A robot's turret turns on a fixed base. This part is the fixed half of the end stop that keeps the turret within its range.

- It stands on a flat boss, 84 x 34 mm, whose centre is 240 mm from the swing axis. The boss has two M12 threads, 19 mm to each side of that centre along the circle, and a hardened 16 mm dowel at the centre that stands 20 mm proud.
- A peg under the turret comes round from either side. Its tip is 40 mm wide radially, centred on the 240 mm radius, and hangs between 37 and 54 mm above the boss. Its flanks are planes through the swing axis, 3 degrees to each side of its middle.
- The turret's range is 330 degrees. Contact must come 3.5 degrees past each end.
- The peg pushes with up to 44 kN, either way.
- Above 54 mm the peg's body passes.
- Indoors, dusty. 200 a year.

The free arc is 330 + 2 x 3.5 = 337 degrees, which leaves 23 for block and peg. The peg takes 6, so the block's faces stand 8.5 degrees to each side. They are milled as planes through the swing axis, so the peg lands flat and not on an edge.

The block is milled from S355, 80 x 30 and 52 high, 2 under the peg's body. Contact is 30 wide and 15 high: 44,000 / 450 = 98 MPa. The lowest 32 mm keeps the full 80 length, because the push acts about 44 above the seat and tips the block with 44 x 0.0445 = 2 kN m. Two M12 at some 55 kN each hold 2 x 55 x 0.04 = 4.4 kN m.

The dowel takes the shear, at 44,000 / 201 = 219 MPa, in a blind hole 22 deep. The screw heads sink 13 into the top, so that the peg's body clears them.

The part in CadQuery (millimetres):

```python
"""Stop block."""

import math
import cadquery as cq

CLEAR = {3: 3.4, 4: 4.5, 5: 5.5, 6: 6.6, 8: 9, 10: 11, 12: 13.5, 16: 17.5}  # ISO 273 medium
CAP_HEAD = {3: 5.5, 4: 7, 5: 8.5, 6: 10, 8: 13, 10: 16, 12: 18, 16: 24}  # ISO 4762


def grid_of(xs, ys):
    return [(x, y) for x in xs for y in ys]


def both(value):
    return -value, value


STOP_R = 240
STOP_BLOCK = (80, 30, 52)
STOP_SCREWS = grid_of(both(19), (0,))
STOP_SINK = 13
STOP_DOWEL = (16, 40)
STOP_FACE_H = 20
STOP_HALF = 8.5


def wedge(half, wide):
    """The part of a strip, that wide, between two radii of the swing axis, which stands at x = STOP_R."""
    outer, inner = ((STOP_R + x) * math.tan(math.radians(half)) for x in (wide / 2, -wide / 2))
    return [(-wide / 2, -outer), (wide / 2, -inner), (wide / 2, inner), (-wide / 2, outer)]


long, wide, high = STOP_BLOCK
face = (
    cq.Workplane("XY")
    .polyline(wedge(STOP_HALF, wide))
    .close()
    .extrude(high)
    .rotate((0, 0, 0), (0, 0, 1), 90)
)
block = (
    cq.Workplane("XY")
    .box(long, wide, high - STOP_FACE_H, centered=(True, True, False))
    .union(face)
    .faces(">Z")
    .workplane(origin=(0, 0, 0))
    .pushPoints(STOP_SCREWS)
    .cboreHole(CLEAR[12], CAP_HEAD[12] + 1, STOP_SINK)
    .faces("<Z")
    .workplane(origin=(0, 0, 0))
    .hole(STOP_DOWEL[0], STOP_DOWEL[1] / 2 + 2)
)

result = block
```
